For the left end of a lathe's headstock. Datum: the drive shaft's axis, on the headstock's machined face.

- The drive shaft, 20 mm, comes out through the cover and turns.
- A second shaft ends behind the cover, 67.5 mm above.
- Both run in ball bearings of 42 mm outside, level with the face. Their outer rings must not creep out; their inner rings turn.
- A fixed 16 mm rail ends at the face, 79 mm to the front and 18.5 mm below, and must stay in.
- Oil stands about 40 mm above the datum and must not leak.
- A gear on the drive shaft begins 37 mm from the face. A spindle nut of 130 mm turns 96 mm to the rear and 139.5 mm above.
- The face is solid iron between the bores. Only light end thrust; 300 a year.

All three bores open in one face, so a single plate covers them and one joint is sealed instead of three. It is milled from S235, 10 mm thick and blackened. The outline, about 128 x 130 mm, is cut away diagonally above the rail and clears the spindle nut by over 20 mm.

Behind each bearing is a recess of 36 mm, 1 mm deep. The plate thus touches only the outer ring, and the inner ring turns free. The rail's end simply meets the flat plate.

The drive shaft leaves below the oil level, so it needs a rubbing seal. A 20 x 35 x 7 lip seal sits in a seat from outside, where it can be changed without taking the plate off. The 10 mm thickness comes from this: 7 mm for the seal, 2 mm of web behind it and the 1 mm recess.

Three M6 screws stand between the bores, near what they hold.

The part in build123d (millimetres):

```python
"""Feed shaft cover.

x runs to the rear from the spindle's axis, y up from the floor, z into the headstock from its face.
The brief's datum thus lies at DRIVE_AXIS, z = 0.
"""

from build123d import *

RIGHT = (1, 0, 0)
REAR = (0, 1, 0)
UP = (0, 0, 1)
ADD, CUT = Mode.ADD, Mode.SUBTRACT


def size(span):
    return span[1] - span[0]


CLEAR = {3: 3.4, 4: 4.5, 5: 5.5, 6: 6.6, 8: 9, 10: 11, 12: 13.5, 16: 17.5}
REVERSE_AXIS = (-96, 1016)
DRIVE_AXIS = (-96, 948.5)
FEED_COVER_T, FEED_COVER_SCREWS = 10, [(-75, 982), (-122, 982), (-145, 930)]


def plane(axis, at):
    return {"x": Plane.YZ.offset(at), "y": Plane.XZ.offset(-at), "z": Plane.XY.offset(at)}[axis]


def outline(points):
    """A polygon; a third number rounds that corner."""
    with BuildSketch() as sketch:
        Polygon(*[p[:2] for p in points], align=None)
        for u, v, radius in (p for p in points if len(p) == 3):
            fillet(sketch.vertices().sort_by_distance((u, v, 0))[0], radius)
    return sketch.sketch


def push(sketch, axis, span, mode=ADD):
    extrude(plane(axis, min(span)) * sketch, amount=abs(size(span)), dir={"x": RIGHT, "y": REAR, "z": UP}[axis], mode=mode)


def prism(axis, span, points, mode=ADD):
    push(outline(points), axis, span, mode)


def boss(axis, span, spots, d, mode=ADD):
    with BuildSketch() as sketch:
        with Locations(*spots):
            Circle(d / 2)
    push(sketch.sketch, axis, span, mode)


def drill(axis, span, spots, d):
    boss(axis, span, spots, d, CUT)


zs = (-FEED_COVER_T, 0)
with BuildPart() as cover:
    prism("z", zs, [(-64, 916, 24), (-64, 1046, 28), (-124, 1046, 28), (-192, 940, 12), (-192, 916, 12)])
    drill("z", (-1, 0), [REVERSE_AXIS, DRIVE_AXIS], 36)
    drill("z", zs, [DRIVE_AXIS], 22)
    drill("z", (zs[0], zs[0] + 7), [DRIVE_AXIS], 35)  # seat of a lip seal 20 x 35 x 7
    drill("z", zs, FEED_COVER_SCREWS, CLEAR[6])

result = cover.part
```
